At both ends of a boom's lifting cylinder a pin joins the cylinder's eye to a pair of steel lugs. The eye is 42 mm wide with PTFE-lined bushes for a 30 mm pin; the lugs are 12 mm thick, 68 mm over their outer faces, with 30 mm holes. The cylinder pushes with up to 77 kN while it swings. The pin must turn in the bushes only, never in the lugs: on one lug a block 5 mm high offers a flat face 16.4 mm from the pin's axis. It works in rain and grit and must come out for service. At two a machine, that's 120 a year.

Bending decides the steel. Half the force on a lever of 17.5 mm gives 674 Nm, or about 254 MPa in a 30 mm pin. Structural steel would leave little in hand for shocks, so I turn it from 42CrMo4. The shank is ground 0.07 mm under size and hard chromed, which gives the lined bushes a smooth surface that doesn't rust. A head, 40 mm across and 5 mm thick, lies against one lug; its flat, 16 mm from the axis, meets the block with 0.4 mm of play and stops the pin turning. The shank is 68.8 mm long, so a washer screwed to its end leaves 0.8 mm of end play and doesn't clamp the lugs. An M12 thread, 25 mm deep, takes that screw, and with it out the pin draws out by the head.

CAD program (FreeCAD, mm):

```python
"""Lift pin."""

import math
import FreeCAD as App
import Part
from FreeCAD import Vector


LIFT_PIN = (30, 68)
PIN_PLAY = 0.04
END_PLAY = 0.8
JOURNAL_PLAY = 0.07
PIN_HEAD = 5
PIN_FLAT = 1
PIN_SCREW = {20: (8, 16), 25: (10, 20), 30: (12, 25), 35: (12, 25), 40: (12, 25)}
PITCH = {3: 0.5, 4: 0.7, 5: 0.8, 6: 1, 8: 1.25, 10: 1.5, 12: 1.75, 16: 2}


def tan(a):
    return math.tan(math.radians(a))


def spun(*profile):
    """The solid that a profile (r, z) sweeps about z."""
    points = [Vector(r, 0, z) for r, z in profile]
    face = Part.Face(Part.makePolygon(points + points[:1]))
    return face.revolve(Vector(0, 0, 0), Vector(0, 0, 1), 360)


def tapped(m, depth, start):
    """A blind thread, with the tap drill's hole three pitches deeper."""
    core, bottom = (m - PITCH[m]) / 2, depth + 3 * PITCH[m]
    return spun((0, 0), (m / 2, 0), (m / 2, depth), (core, depth), (core, bottom), (0, bottom + core / tan(59))).translated(start)


def pin(d, grip, flat=False):
    m, screw = PIN_SCREW[d]
    r, end, head = (d - (JOURNAL_PLAY if flat else PIN_PLAY)) / 2, -grip - END_PLAY, d / 2 + PIN_HEAD
    body = spun(
        (0, end), (r - 1, end), (r, end + 1), (r, 0),
        (head, 0), (head, PIN_HEAD - 1), (head - 1, PIN_HEAD), (0, PIN_HEAD),
    )
    body = body.cut(tapped(m, screw, Vector(0, 0, end)))
    if flat:
        x = d / 2 + PIN_FLAT
        body = body.cut(Part.makeBox(head - x, 2 * head, PIN_HEAD, Vector(x, -head, 0)))
    return body.removeSplitter()


result = pin(*LIFT_PIN, flat=True)
Part.show(result)
```
